Keep the metal of an air cylinder's piston off its 10 mm stainless bore: the metal is 9.6 mm across and has a groove 8.32 mm in diameter and 1.8 mm wide for this part. It has to go on over the 9.6 mm body after the piston is riveted to its rod. Side load on the rod presses it on the bore with up to 23 N while it slides at up to 800 mm/s, greased, at -20 to 70 °C. The rod's guide lies 32 mm ahead at full stroke, has 0.03 mm of play a side and allows a tilt of 0.007, which the ring must keep the rod from reaching. The cylinder's price is under pressure, and 20,000 rings are needed a year.

Acetal slides well on steel with little grease and is springy enough to open over the piston. The ring is moulded with a 1 mm split, gated opposite it, so no cutting follows.

It is 0.8 mm thick on the 8.32 mm groove, which makes it 9.92 mm outside. The 0.08 mm of play lets it slide freely, yet it bears early: even with 0.03 mm from the guide added, the rod tilts only 0.07 / 32 = 0.002, well short of 0.007. It stands 0.16 mm a side above the metal.

The width is 1.7 mm, with 0.1 mm to spare in the groove. Pressure on the bore is 23 / (9.92 × 1.7) = 1.4 MPa, which is low for acetal; wear over life is still to be tested.

CAD program (build123d, mm):

```python
"""Wear ring."""

from build123d import *

BORE = 10
WEAR_T, WEAR_W, WEAR_SPLIT = 0.8, 1.7, 1
WEAR_PLAY = 0.08  # in the bore, on the diameter
WEAR_GROOVE_D = BORE - WEAR_PLAY - 2 * WEAR_T

with BuildPart() as ring:
    with BuildSketch():
        Circle(WEAR_GROOVE_D / 2 + WEAR_T)
        Circle(WEAR_GROOVE_D / 2, mode=Mode.SUBTRACT)
        Rectangle(BORE, WEAR_SPLIT, align=(Align.MIN, Align.CENTER), mode=Mode.SUBTRACT)
    extrude(amount=WEAR_W)

result = ring.part
```
